The tip of each quadcopter arm hits gates and ground first, and this part has to take the knock and lead the wires round the tube's end. Distances run from the aircraft's centre. The arm is an eight-sided tube ending at 208 mm, 28.5 × 18 mm outside with 4.5 mm corners and 26.1 × 15.6 mm inside with 3.8 mm corners. Four upright metal sleeves, 6 mm in diameter, cross its inside at 184 and 196, 6 mm to either side of the centre line; motor screws pass through them. Three 2.2 mm leads, side by side, come down from above just beyond the tube's end and turn back inside. A light strip 4.6 mm high bends in from each side round a 4.8 mm radius. Outdoor use; 800 a year.

The part must give in a crash and stay in place, so it is moulded in TPU with a long shank inside the tube. At 800 a year a mould is worth having.

The shank reaches from 178 to 208 mm and is 0.05 mm a side larger than the tube's bore. Its 5.7 mm holes grip the 6 mm sleeves, so the motor screws trap the bumper. A 0.6 mm chamfer starts it into the tube.

Outside, the tip is 14.5 mm long: it continues the tube's eight faces and closes with 4.5 mm facets. Its end is solid for 5 mm where it strikes, and the walls behind are about 2.8 mm thick. The hollow narrows by 0.4 mm a side from its mouth, so the core draws.

A top window 10 mm wide passes the three leads, which measure 6.6 mm together. Side windows 7 mm high take the light strips. Two slots in the shank save material.

CAD program (FreeCAD, mm):

```python
"""Bumper insert."""

import math
import FreeCAD as App
import Part
from FreeCAD import Vector

MOTOR_R = 190
ARM_W = 28.5
ARM_H = 18
ARM_CHAMFER = 4.5
ARM_END = 208
ARM_WALL = 1.2
MOTOR_SQUARE = 12
INSERT_GRIP, INSERT_LEAD, SLEEVE_SEAT = 0.05, 0.6, 5.7     # they press in the tube and on the sleeves
INSERT_WALL, WAY_TAPER, SIDE_SLOT_L = 1.3, 0.4, 20
INSERT_EDGE = 0.6
SIDE_WINDOW_H = 7
BUMPER_START = 178
BUMPER_END, BUMPER_WINDOW_END, LEAD_WINDOW_W = 222.5, 217.5, 10


def square(side):
    return [(sx * side / 2, sy * side / 2) for sx, sy in ((1, 1), (-1, 1), (-1, -1), (1, -1))]


def outline(points):
    """A closed polygon where its points put it."""
    return Part.makePolygon(points + points[:1])


def arm_section(x, inset=0.0):
    """The arm's eight-sided section at x, or that section set in all round."""
    w, h, c = ARM_W / 2 - inset, ARM_H / 2 - inset, ARM_CHAMFER - inset * (2 - math.sqrt(2))
    half = [(w - c, -h), (w, c - h), (w, h - c), (w - c, h)]
    return outline([Vector(x, y, z) for y, z in half + [(-y, -z) for y, z in half]])


MOTOR_SCREWS = [(MOTOR_R + x, y) for x, y in square(MOTOR_SQUARE)]


def cable_way(mouth, end):
    """An insert's hollow, which narrows from its mouth."""
    sections = [arm_section(x, ARM_WALL + INSERT_WALL + taper) for x, taper in ((mouth, 0), (end, WAY_TAPER))]
    return Part.makeLoft(sections, True, True)


nose = BUMPER_END - ARM_CHAMFER
bumper = Part.Face(arm_section(ARM_END)).extrude(Vector(BUMPER_END - ARM_END, 0, 0))
for angle, half in ((0, ARM_W / 2), (90, ARM_H / 2)):      # the tip's facets
    points = [(ARM_END, -half), (nose, -half), (BUMPER_END, ARM_CHAMFER - half), (BUMPER_END, half - ARM_CHAMFER), (nose, half), (ARM_END, half)]
    tip = Part.Face(outline([Vector(x, y, -ARM_W) for x, y in points])).extrude(Vector(0, 0, 2 * ARM_W))
    bumper = bumper.common(tip.rotated(Vector(0, 0, 0), Vector(1, 0, 0), angle))
bumper = bumper.removeSplitter()
bumper = bumper.makeFillet(INSERT_EDGE, [e for e in bumper.Edges if e.CenterOfMass.x > ARM_END + 0.01])

plug = Part.Face(arm_section(BUMPER_START, ARM_WALL - INSERT_GRIP)).extrude(Vector(ARM_END - BUMPER_START, 0, 0))
bumper = bumper.fuse(plug).removeSplitter()
bumper = bumper.makeChamfer(INSERT_LEAD, [e for e in bumper.Edges if e.CenterOfMass.x < BUMPER_START + 0.01])
bumper = bumper.cut(cable_way(BUMPER_START, BUMPER_WINDOW_END))

# lightening slots
slot_x = (BUMPER_START + ARM_END) / 2
r = SIDE_WINDOW_H / 2
a = SIDE_SLOT_L / 2 - r
p1, p2 = Vector(slot_x - a, -ARM_W, -r), Vector(slot_x + a, -ARM_W, -r)
p3, p4 = Vector(slot_x + a, -ARM_W, r), Vector(slot_x - a, -ARM_W, r)
slot = Part.Wire([
    Part.LineSegment(p1, p2).toShape(),
    Part.Arc(p2, Vector(slot_x + a + r, -ARM_W, 0), p3).toShape(),
    Part.LineSegment(p3, p4).toShape(),
    Part.Arc(p4, Vector(slot_x - a - r, -ARM_W, 0), p1).toShape(),
])
bumper = bumper.cut(Part.Face(slot).extrude(Vector(0, 2 * ARM_W, 0)))

# side windows, for the light strips
window_l = BUMPER_WINDOW_END - ARM_END
bumper = bumper.cut(Part.makeBox(window_l, ARM_W, SIDE_WINDOW_H, Vector(ARM_END, -ARM_W / 2, -SIDE_WINDOW_H / 2)))

# top window, for the motor leads
window = Part.makeBox(window_l, LEAD_WINDOW_W, ARM_H, Vector(ARM_END, -LEAD_WINDOW_W / 2, 0))
window = window.makeFillet(2, [e for e in window.Edges
                               if e.CenterOfMass.x > BUMPER_WINDOW_END - 0.01 and abs(e.CenterOfMass.z - ARM_H / 2) < 0.01])
bumper = bumper.cut(window)

for x, y in MOTOR_SCREWS:
    bumper = bumper.cut(Part.makeCylinder(SLEEVE_SEAT / 2, 2 * ARM_H, Vector(x, y, -ARM_H)))

result = bumper.removeSplitter()
Part.show(result)
```
